The AGV's battery stands on the base plate against a steel bulkhead. Stops on the floor already hold it sideways and endways; this part has to keep it from hopping.

The pack weighs 15 kg and is 300 wide, 150 deep and 210 high, and packs vary by up to 3 mm in height. A carrying handle rises from its top, beginning 87 mm from the bulkhead. The door's lid is 50 mm above the pack.

Jolts can throw the pack up with 300 N. Its case is plastic, so press on it through the 180 x 40 mm foam pad, 6 mm thick, which should be squeezed by about 2 mm. The bulkhead is 5 mm thick and may be tapped. A technician removes the clamp at every battery change. 300 vehicles a year.

An angle screwed to the bulkhead reaches over the pack and leaves the battery's way out clear. It is 200 mm wide, to carry the 180 mm pad. Its foot reaches out 60 mm, 27 mm short of the handle.

The upright leg is 34 mm high and has three vertical slots for M5 screws, each with 6 mm of travel. That is 3 mm up or down for the packs' spread, so the foam is always squeezed alike.

Resting 4 mm above the pack, the clamp's top edge is 38 mm above it, below the lid.

The pad's middle lies 36 mm from the bulkhead. There 300 N makes about 11 N·m, and across the slotted section of 3 mm S235 that is some 40 MPa.

It is laser-cut, bent once and zinc-plated. Taking out the three screws frees it.

CAD program (CadQuery, mm):

```python
"""Battery clamp."""

import cadquery as cq

CLAMP_W, CLAMP_L, CLAMP_H, CLAMP_T, CLAMP_TRAVEL = 200, 60, 34, 3, 6
CLAMP_HOLES = [(x, 22) for x in (-75, 0, 75)]
CLEAR = {3: 3.4, 4: 4.5, 5: 5.5, 6: 6.6, 8: 9, 10: 11, 12: 13.5}

slots = (
    cq.Workplane("XZ")
    .pushPoints(CLAMP_HOLES)
    .slot2D(CLAMP_TRAVEL + CLEAR[5], CLEAR[5], 90)
    .extrude(-CLAMP_T)
)

result = (
    cq.Workplane("YZ")
    .moveTo(0, CLAMP_H)
    .lineTo(0, 2 * CLAMP_T)
    .tangentArcPoint((2 * CLAMP_T, 0), relative=False)
    .lineTo(CLAMP_L, 0)
    .lineTo(CLAMP_L, CLAMP_T)
    .lineTo(2 * CLAMP_T, CLAMP_T)
    .tangentArcPoint((CLAMP_T, 2 * CLAMP_T), relative=False)
    .lineTo(CLAMP_T, CLAMP_H)
    .close()
    .extrude(CLAMP_W / 2, both=True)
    .cut(slots)
)
```
